- The bracket swings up and down on a robot's wrist and carries the servo that rolls the hand.
- Datum: the wrist axis, with y along it and x forward.
- Drive side: a 24 mm horn with its face at y = -24.8, two 2.2 mm tapping screws on a 16.8 mm circle, and a centre screw to be reached from outside.
- Idle side: a flanged ball bearing, 3 × 8 × 3 mm with a 9.2 × 0.6 mm flange. Its inner ring is clamped against a face at y = 23.9.
- Roll servo: case 32.4 × 16.8 mm, long side along y and centred on y = 0. It reaches 23.5 mm behind its tabs, whose M2 holes are 39.4 × 8.6 mm apart. A lead grommet 4.2 mm wide stands 2 mm out of the end toward the idle side.
- The bracket swings 180°, from straight up to straight down. Within that swing the wrist's fixed parts reach 23.3 mm from the axis.
- The wrist servo stalls at 0.94 N·m.
- Make 2,000 a year, as light as the load allows.

The length follows from what must pass inside. The fixed parts take 23.3 mm and the roll servo's body 23.5; with 3.2 mm between them, the web's outer face stands 50 mm from the wrist axis.

I laser-cut the bracket from 1.52 mm 5052-H32 and give it two square bends. The servo goes through a window of 17.4 × 33 mm from the front, with its tabs on the outside. A notch lets the grommet through. Only 3.8 mm of sheet is left on each long side of the window, but the servo, screwed down at both ends, bridges it.

The idle leg is reamed to 7.99 mm for a press fit, with a 0.2 mm chamfer to start the bearing. Sheet this thin holds only half of the bearing's width, so its flange bears on the outer face and keeps it square. The other leg has an 8 mm hole for the horn's centre screw. Both legs are 25 mm wide and end round.

The model, in build123d:

```python
"""Roll bracket. The web's outer face lies on z = 0; the wrist axis runs along y at z = 50, so z points backward."""

import math
from collections import namedtuple
from build123d import *

Spline = namedtuple("Spline", "teeth d root screw pitch")
SPLINE_24 = Spline(24, 5.8, 5.2, 2.5, 0.45)
Servo = namedtuple("Servo", "length width offset below tab top boss boss_d span holes across hole_d spline spline_top horn_face slope stepped", defaults=[False])
MINI = Servo(32.4, 16.8, 7.2, 23.5, 2, 5.8, 7.5, 11, 44.4, 39.4, 8.6, 2.6, SPLINE_24, 10.7, 12.5, 2)
GROMMET_L = 2
M2_CLEAR = 2.4
SHEET = 1.52
STRIP_W = 25
PATTERN_BORE, PATTERN_R = 8, 8.4
ROLL_C_HALF, ROLL_C_L = 26.3, 50
BEARING_D = 8
BEARING_SEAT, SEAT_CHAMFER = BEARING_D - 0.01, 0.2


def bent_section(plane, outside, inside, t):
    """A strip's section from the corners of its outer and its inner face; the inside radius is one thickness."""
    with BuildSketch() as section:
        Polygon(*outside, *inside[::-1], align=None)
        for corners, radius in ((inside, t), (outside, 2 * t)):
            fillet([section.vertices().sort_by_distance((*c, 0))[0] for c in corners[1:-1]], radius)
    face = section.face()
    return plane * (face if face.normal_at().Z > 0 else -face)


def c_section(half, slant, height, t):
    """A C with its web on z = 0 and its legs upright, with or without slanted shoulders."""
    skew = t * math.tan(math.radians(22.5))
    outer = [(half - slant, 0), (half, slant), (half, height)] if slant else [(half, 0), (half, height)]
    inner = [(half - slant - skew, t), (half - t, slant + skew), (half - t, height)] if slant else [(half - t, t), (half - t, height)]
    return bent_section(Plane.YZ, *[[(-y, z) for y, z in side[::-1]] + side for side in (outer, inner)], t)


def leg_outline(length, eye_r):
    """The strip from the side: straight up to the axis, then round."""
    with BuildSketch(Plane.XZ) as side:
        Rectangle(STRIP_W, length, align=(Align.CENTER, Align.MIN))
        with Locations((0, length)):
            Circle(eye_r)
        if eye_r > STRIP_W / 2:
            fillet(side.vertices().filter_by_position(Axis.Y, 1, length - 1), 8)
    return side.sketch


def leg_holes(y, length, radius=PATTERN_R, d=M2_CLEAR, bore=PATTERN_BORE, slot=0):
    with BuildSketch(Plane.XZ.offset(-y)) as holes:
        with Locations((0, length)):
            Circle(bore / 2)
            with PolarLocations(radius, 4):
                Circle(d / 2)
            if slot:
                with PolarLocations(radius, 2, 90):
                    SlotOverall(slot, d)
    return holes.sketch


with BuildPart() as bracket:
    extrude(c_section(ROLL_C_HALF, 0, ROLL_C_L + STRIP_W, SHEET), STRIP_W, both=True)
    extrude(leg_outline(ROLL_C_L, STRIP_W / 2), ROLL_C_HALF + 1, both=True, mode=Mode.INTERSECT)
    extrude(leg_holes(-ROLL_C_HALF, ROLL_C_L), 2 * SHEET, both=True, mode=Mode.SUBTRACT)
    extrude(leg_holes(ROLL_C_HALF, ROLL_C_L, bore=BEARING_SEAT), 2 * SHEET, both=True, mode=Mode.SUBTRACT)
    chamfer(bracket.edges().filter_by(GeomType.CIRCLE).filter_by(lambda e: abs(e.radius - BEARING_SEAT / 2) < 1e-3).sort_by(Axis.Y)[-1], SEAT_CHAMFER)
    # window for the roll servo, with a notch that lets its grommet through
    with BuildSketch():
        RectangleRounded(MINI.width + 0.6, MINI.length + 0.6, 1)
        with Locations((0, MINI.length / 2)):
            RectangleRounded(MINI.width / 4 + 0.5, 2 * GROMMET_L + 0.6, 0.6)
        with GridLocations(MINI.across, MINI.holes, 2, 2):
            Circle(M2_CLEAR / 2)
    extrude(amount=SHEET, mode=Mode.SUBTRACT)

result = bracket.part
```
